- Spreads the light of two LEDs through the window of an underwater lamp, to fill a wide-angle picture.
- Datum: face of the lamp's circuit board, midway between the LEDs.
- LEDs: 7 x 7 mm each, 8 mm apart along the lamp's length, with domes 4.2 mm high.
- The part stands on the board in an oval pocket of 46 x 27 mm with round ends. The inner face of the glass is 6.9 mm above the board and must not be touched, because water pressure bends it inward.
- Dry inside the lamp; no load but its own weight.
- 2,000 a year.

Only 6.9 mm lies between board and glass, too shallow for a deep dish. The part is 6.4 mm high and leaves 0.5 mm for glue, tolerances and the glass's bending.

Its throat is an octagon of 19 x 11 mm, which clears the corners of the LED pair by about 0.4 mm. After a short straight edge, eight flat facets open to 41.6 x 25.7 mm. They lean about 63° from the axis along the lamp and 52° across it, so the beam is widest sideways.

The outer rim follows the pocket with 0.1 mm of play a side and centres the part, which is then bonded to the board.

PC-ABS is moulded in a simple two-part tool, since every face opens one way, and takes a bright metallised coat. Flat facets need no optical curve in the tool.

CAD program (FreeCAD, mm):

```python
"""Reflector."""

import math
import FreeCAD as App
import Part
from FreeCAD import Vector

LAMP_W = 48
LAMP_H = 29


def polar(r, angle):
    return r * math.cos(math.radians(angle)), r * math.sin(math.radians(angle))


def lamp_oval(grow=0, z=0):
    x, r = (LAMP_W - LAMP_H) / 2, LAMP_H / 2 + grow
    up = Vector(0, 0, 1)
    return Part.Wire([
        Part.makeLine(Vector(-x, -r, z), Vector(x, -r, z)),
        Part.makeCircle(r, Vector(x, 0, z), up, -90, 90),
        Part.makeLine(Vector(x, r, z), Vector(-x, r, z)),
        Part.makeCircle(r, Vector(-x, 0, z), up, 90, 270),
    ])


REFLECTOR_H, REFLECTOR_THROAT = 6.4, (20.5, 11)  # it stands 0.5 under the glass, which leaves room for the glue and the tolerances


def facets(w, h, grow, z):
    """The octagon that lies in an oval."""
    end = [((w - h) / 2 + x, y) for x, y in (polar(h / 2 + grow, a) for a in (-85, -29, 29, 85))]
    points = [Vector(x, y, z) for x, y in [*end, *((-x, -y) for x, y in end)]]
    return Part.makePolygon([*points, points[0]])


# makeLoft(sections, solid, ruled)
reflector = Part.makeLoft([facets(*REFLECTOR_THROAT, 1.4, 0), facets(LAMP_W, LAMP_H, -1.3, REFLECTOR_H - 1.1)], True, True)
reflector = reflector.fuse(Part.makeLoft([lamp_oval(-1.1, REFLECTOR_H - 1.1), lamp_oval(-1.15, REFLECTOR_H)], True, True))
reflector = reflector.cut(Part.makeLoft([facets(*REFLECTOR_THROAT, 0, 0), facets(*REFLECTOR_THROAT, 0.05, 0.7), facets(LAMP_W, LAMP_H, -1.6, REFLECTOR_H)], True, True))

result = reflector
Part.show(result)
```
